A fibre with a 0.9 mm buffer, and the glue injected ahead of it, must reach the back of a ferrule without straying into the spring around the path. From the ferrule's rear face, a hub bore of 1.35 mm runs to 6.1 mm; after an open gap, a fixed passage, 1.6 at its narrowest, runs from 8.1 to 19.3. The hub and anything in it move back up to 2.0 mm, and the cable's jacket begins at 21.3. We need 100,000 guides a year for indoor plugs; they carry no load.

One plain tube spans the whole path, held in the hub and free in the passage. It is PTFE, which slides easily and which glue hardly sticks to, so it won't lock the moving ferrule to the fixed body.

The outside is 1.4: 0.05 tight in the hub's bore and 0.2 free at the narrowest point of the passage. The press closes the 1.1 bore to √(1.35² − 1.4² + 1.1²) = 1.04, which still passes the 0.9 buffer.

At 19.3 long it ends flush with the passage's mouth, so the glue needle and fibre find it directly. Moved back 2.0 it just reaches the jacket's start. With one constant section, it is cut from extruded tube and needs no mould. The cut is made with a sharp blade, as a saw would tear the soft 0.15 wall and leave burrs in the fibre's way.

The model, in CadQuery:

```python
"""SC tube. It leads glue and fibre from the rear body's mouth to the ferrule, past the spring."""

import cadquery as cq

SC_FERRULE_L = 10.5
TAIL_L = 4.0
LIP_L = 1.2
SC_FRONT = 2.1  # behind the ferrule's tip
HOUSING_L = 20.8
CATCH_Z = 5.3
WALL_T = 1.0
POCKET_Z = CATCH_Z + WALL_T
HUB_HEAD_L = 2.7
SC_SPRING = dict(wire=0.5, outer=3.5, active_coils=7, free_length=10.3, fitted_length=7.5)  # 9 N mated
TUBE_D = 1.4
TUBE_BORE = 1.1
FLANGE_L = 0.8
BEAD_L = 0.6
SNAP_ROOM = 0.3  # between housing and flange, for the arms to drop behind the hooked barbs; the spring takes it up
HUB_AT = SC_FRONT + POCKET_Z
SC_SPRING_AT = HUB_AT + HUB_HEAD_L
REAR_AT = SC_SPRING_AT + SC_SPRING["fitted_length"]
SPIGOT_L = SC_FRONT + HOUSING_L + SNAP_ROOM - REAR_AT
NECK_Z = SPIGOT_L + FLANGE_L
TAIL_Z = NECK_Z + LIP_L + BEAD_L
REAR_L = TAIL_Z + TAIL_L
TUBE_L = REAR_AT + REAR_L - SC_FERRULE_L

tube = cq.Workplane("XY").circle(TUBE_D / 2).circle(TUBE_BORE / 2).extrude(TUBE_L)

result = tube
```
